Outer housing of a benchtop spectrophotometer, lifted off to change lamps. Positions are x/y/z in mm from the middle of the footprint, y rearward, z from the table.
- Overall at most 650 x 500 x 300.
- Chassis: 561 x 441, top at z 53. Four upright tabs, outer faces at x ±274, have M4 threads at y ±125, z 39.
- Lid: 131 wide, 27.5 thick, centred at x -148, turning on an 8 mm rod at y 68, z 185. It reaches 267 forward and 18.5 below the rod. It must stay open past upright, and then presses on the shell with up to 108 N.
- A 105 x 228 rim under the lid dips 7.5 into the sample opening, centred at y -68.
- Sample tray: 125 x 259, centred at -148/-68.5, rim at z 161, under 3 mm foam.
- Touch screen: 236 x 144 x 10, active 222.7 x 125.3, face centred at 85/-43/216, tilted 12°. Two 2 mm straps hold it from below, at x -10 and 180; their 2.9 mm tapping screws go up into the shell at y -120 and 38, where the straps' tops are at z 191 and 221.
- Rear panel: 210 x 86, centred at x 25, stays accessible.
- Front bush: 10 mm hole at x -148, z 86.
- Encloses mains parts; wiped with ethanol.
- 1,000 a year.

Lid, screen, tray and chassis all meet in this piece. One moulding in ABS V0 holds them together and resists flame; 1,000 a year pays for the mould. Ethanol resistance is to be tested.

The walls are 3 mm thick. They lean in from 570 x 450 mm at the rim to 506 x 394 mm at the roof, which also frees them from the mould.

The lid lies in a recess 28 mm deep. Its back edge stands 14.1 mm behind the rod and 9 mm above it, so the lid stops at 2 x atan(14.1 / 9) = 115° and rests there by its weight. The opening is 112 x 244 mm, 3.5 mm clear of the lid's rim at each side. A collar round it reaches 19 mm into the tray at the front.

A wedge carries the screen at 12°. The window's edges are bevelled and clear the active area by 0.4 mm at the glass. Its corners are rounded by 2.5 mm at the face, which leaves 0.8 mm at the glass and clears the active area's corners by 0.2 mm; a radius of 4 mm at the face would hide 0.4 mm of each.

Four lugs drop from the side walls under the overhang, where a screwdriver reaches them from the side. Their shoulders stand on the chassis, so the screws don't carry the shell's weight.

The part in CadQuery (millimetres):

```python
"""Shell."""

from math import atan2, degrees, radians, tan
import cadquery as cq

WALL, DRAFT = 3, 1.5
THICK = 2
WIDTH, DEPTH, RIM_R, RIM_Z = 570, 450, 34, 50
TOP_W, TOP_D, TOP_R, TOP_Z = 506, 394, 13, 194
BROW_D, BROW_H, BROW_R, EDGE_R = 20, 9, 20, 5  # the bevel along the front
LEAN = degrees(atan2((DEPTH - TOP_D) / 2, TOP_Z - RIM_Z))
BEZEL_X, BEZEL_Y, BEZEL_TILT = 85, -160, 12
BEZEL_W, BEZEL_L, BEZEL_R, BEVEL_W, BEVEL_H = 258, 223, 22, 12, 6
BEZEL = cq.Location((BEZEL_X, BEZEL_Y, TOP_Z), (1, 0, 0), BEZEL_TILT)
WINDOW_W, WINDOW_L, WINDOW_AT, WINDOW_BEVEL = 227, 129.5, 119, 30  # at the glass it clears a 10.1 inch screen's active area, 222.7 x 125.3, corners too
BAY_X, BAY_W, BAY_Z = -148, 132, 166  # the lid's recess
STEP_D, STEP_H = 6, 4
MOUTH_W, MOUTH_L, MOUTH_Y, COLLAR_FRONT_Z, COLLAR_BACK_Z = 112, 244, -70, 142, 161
BUSH_HOLE = 10
BUSH = cq.Location((BAY_X, -DEPTH / 2, RIM_Z), (1, 0, 0), 90 - LEAN) * cq.Location((0, 36.5, 0))
LUG_X, LUG_Y, LUG_W, LUG_T, LUG_SHOULDER, LUG_DRAFT = 274, 125, 16, 2.2, 30, 0.5  # they reach down beside the chassis's tabs
LUG_TIP_Z, LUG_SCREW_Z, LUG_HOLE = 31, 39, 5
NOTCH_W, NOTCH_H = 196, 80  # for the rear panel
HINGE_Y, HINGE_Z, LID_OPEN = 68, 185, 115
LID_TOP = TOP_Z - HINGE_Z
BAY_BACK = HINGE_Y + LID_TOP * tan(radians(LID_OPEN / 2))  # the open lid leans on this edge
ROD_L = 146
ROD_SEAT = 8.1
CHASSIS_T = 3
DECK = RIM_Z + CHASSIS_T
PANEL_X = 25
SCREEN_W = 236
SCREEN_L = 144
SCREEN_T = 10
STRAP_PITCH = 190
SCREEN_PEGS = [p for s in (-1, 1) for p in ((s * (SCREEN_W / 2 + 1.5), 0), (s * 60, -SCREEN_L / 2 - 1.5))]
SCREEN = BEZEL * cq.Location((0, WINDOW_AT, -WALL))
STRAP_BENDS = [(SCREEN * cq.Location((0, s * SCREEN_L / 2, -SCREEN_T - THICK / 2))).toTuple()[0] for s in (-1, 1)]
STRAP_HOLES = [(p[1] + s * 8.5, p[2]) for s, p in zip((-1, 1), STRAP_BENDS)]
STRAPS = [BEZEL_X - STRAP_PITCH / 2, BEZEL_X + STRAP_PITCH / 2]
LUGS = [(side * (LUG_X + LUG_T / 2), s * LUG_Y) for side in (1, -1) for s in (-1, 1)]  # the middle of each lug


def rounded(width, length, r):
    outline = cq.Sketch().rect(width, length)
    return outline.vertices().fillet(r) if r else outline


def drafted(place, width, length, r, height, taper=DRAFT):
    """A pad on the given place that narrows by the taper along its height."""
    shrink = abs(height) * tan(radians(taper))
    foot = rounded(width, length, r)
    end = rounded(width - 2 * shrink, length - 2 * shrink, r - shrink if r else 0)
    return (
        cq.Workplane()
        .placeSketch(foot.moved(place), end.moved(place * cq.Location((0, 0, height))))
        .loft(ruled=True)
    )


def side_profile(points, x=0, reach=WIDTH):
    """A profile in y and z, extruded to both sides of x."""
    return cq.Workplane("YZ", origin=(x - reach, 0, 0)).polyline(points).close().extrude(2 * reach)


def cones(r1, r2, height, points):
    cone = cq.Solid.makeCone(r1, r2, height)
    return cq.Workplane().pushPoints(points).eachpoint(lambda at: cone.moved(at), combine=True)


def shell_body(inset):
    sections = [
        rounded(w - 2 * inset, d - 2 * inset, r - inset).moved(cq.Location((0, 0, z)))
        for z, w, d, r in ((RIM_Z, WIDTH, DEPTH, RIM_R), (TOP_Z, TOP_W, TOP_D, TOP_R))
    ]
    top, crease = TOP_Z - inset, BROW_D - TOP_D / 2 + inset / 5
    side = (
        side_profile([(crease - 3 * BROW_D, 0), (DEPTH, 0), (DEPTH, top), (crease, top), (crease - 3 * BROW_D, top - 3 * BROW_H)])
        .edges(cq.selectors.NearestToPointSelector((0, crease, top)))
        .fillet(BROW_R - inset)
    )
    body = cq.Workplane().placeSketch(*sections).loft(ruled=True).intersect(side)
    roof = [e for f in body.faces().vals() if f.normalAt().z > 0.5 for e in f.Edges()]
    border = [e for e in roof if sum(e.isSame(other) for other in roof) == 1]
    return body.newObject(border).fillet(EDGE_R - inset)


def bezel(inset):
    """The wedge that carries the screen: a bevelled face on steep sides."""
    foot = cq.Location((BEZEL_X, BEZEL_Y, TOP_Z - 20))
    sections = []
    for place, grow in (
        (foot, BEVEL_W + 1.5 - inset),
        (BEZEL * cq.Location((0, 0, -BEVEL_H - inset * 0.6)), BEVEL_W - inset),
        (BEZEL * cq.Location((0, 0, -inset)), -inset / 4),
    ):
        outline = (
            cq.Sketch()
            .push([(0, (BEZEL_L + grow - 10) / 2)])
            .rect(BEZEL_W + 2 * grow, BEZEL_L + 10 + grow)
            .reset()
            .vertices(">Y")
            .fillet(BEZEL_R + grow)
        )
        sections.append(outline.moved(place))
    return cq.Workplane().placeSketch(*sections).loft(ruled=True)


def lid_bay(grow):
    """The recess for the lid, open to the front, with a step at its back."""
    floor, slope = BAY_Z - grow, tan(radians(DRAFT))
    back, step = BAY_BACK + grow, BAY_BACK - STEP_D + grow
    bay = side_profile(
        [(-DEPTH, floor), (step - 0.5, floor), (step, floor + STEP_H), (back - 1, floor + STEP_H), (back, TOP_Z), (-DEPTH, TOP_Z)],
        BAY_X,
        BAY_W,
    )
    width = BAY_W + 2 * (grow + slope * (TOP_Z - BAY_Z))
    return bay.intersect(drafted(cq.Location((BAY_X, 0, TOP_Z)), width, DEPTH, 0, floor - TOP_Z))


def rear_notch():
    return drafted(cq.Location((PANEL_X, DEPTH / 2, RIM_Z)), NOTCH_W, 60, 0, NOTCH_H, 3)


def lug_pads(z, thickness, width, height):
    return (
        cq.Workplane(origin=(0, 0, z))
        .pushPoints(LUGS)
        .eachpoint(lambda at: drafted(at, thickness, width, 0, height, -LUG_DRAFT).val(), combine=True)
    )


def shell_lugs(top):
    return lug_pads(LUG_TIP_Z, LUG_T, LUG_W, top - LUG_TIP_Z)


def shell_room():
    """The hollow, less the mouth's collar and the bosses."""
    front, back = MOUTH_Y - MOUTH_L / 2 - 5, MOUTH_Y + MOUTH_L / 2 + 5
    collar = drafted(
        cq.Location((BAY_X, MOUTH_Y, BAY_Z)), MOUTH_W + 5, MOUTH_L + 5, 5, COLLAR_FRONT_Z - BAY_Z
    ).intersect(side_profile([(front, COLLAR_FRONT_Z), (back, COLLAR_BACK_Z), (back, BAY_Z), (front, BAY_Z)]))

    root = LUG_T + 2 * (DECK - LUG_TIP_Z) * tan(radians(LUG_DRAFT))  # the lugs' shoulders stand on the chassis
    pegs = [(SCREEN * cq.Location((x, y, 0))).toTuple()[0] for x, y in SCREEN_PEGS]
    posts = [(x, y, z + THICK / 2) for x in STRAPS for y, z in STRAP_HOLES]
    bosses = (
        shell_lugs(DECK)
        .union(lug_pads(DECK, root, LUG_SHOULDER, 40))
        .union(cones(1.1, 1.3, 7, [(x, y, z - 5) for x, y, z in pegs]))
        .union(cones(3.1, 3.4, 16, posts))
        .cut(cones(1.2, 1.05, 16, posts))
    )
    return shell_body(WALL).union(bezel(WALL)).cut(lid_bay(WALL)).cut(collar).cut(bosses)


shell = (
    shell_body(0)
    .union(bezel(0))
    .cut(lid_bay(0))
    .cut(shell_room())
    .cut(rear_notch())
    .cut(drafted(cq.Location((BAY_X, MOUTH_Y, BAY_Z)), MOUTH_W, MOUTH_L, 2.5, COLLAR_FRONT_Z - BAY_Z - 1))
    .cut(drafted(BEZEL * cq.Location((0, WINDOW_AT, 0)), WINDOW_W, WINDOW_L, 2.5, -WALL - 0.2, WINDOW_BEVEL))
    .union(shell_lugs(RIM_Z))
)

rod_seat = (
    cq.Workplane("YZ", origin=(BAY_X - ROD_L / 2, HINGE_Y, HINGE_Z))
    .circle(ROD_SEAT / 2)
    .extrude(ROD_L)
)
bush_hole = (
    cq.Workplane(cq.Plane(BUSH))
    .workplane(offset=-2 * WALL)
    .circle(BUSH_HOLE / 2)
    .extrude(2 * WALL + 1)
)
lug_holes = (
    cq.Workplane("YZ", origin=(-WIDTH / 2, 0, LUG_SCREW_Z))
    .pushPoints([(-LUG_Y, 0), (LUG_Y, 0)])
    .circle(LUG_HOLE / 2)
    .extrude(WIDTH)
)

result = shell.cut(rod_seat).cut(bush_hole).cut(lug_holes)
```
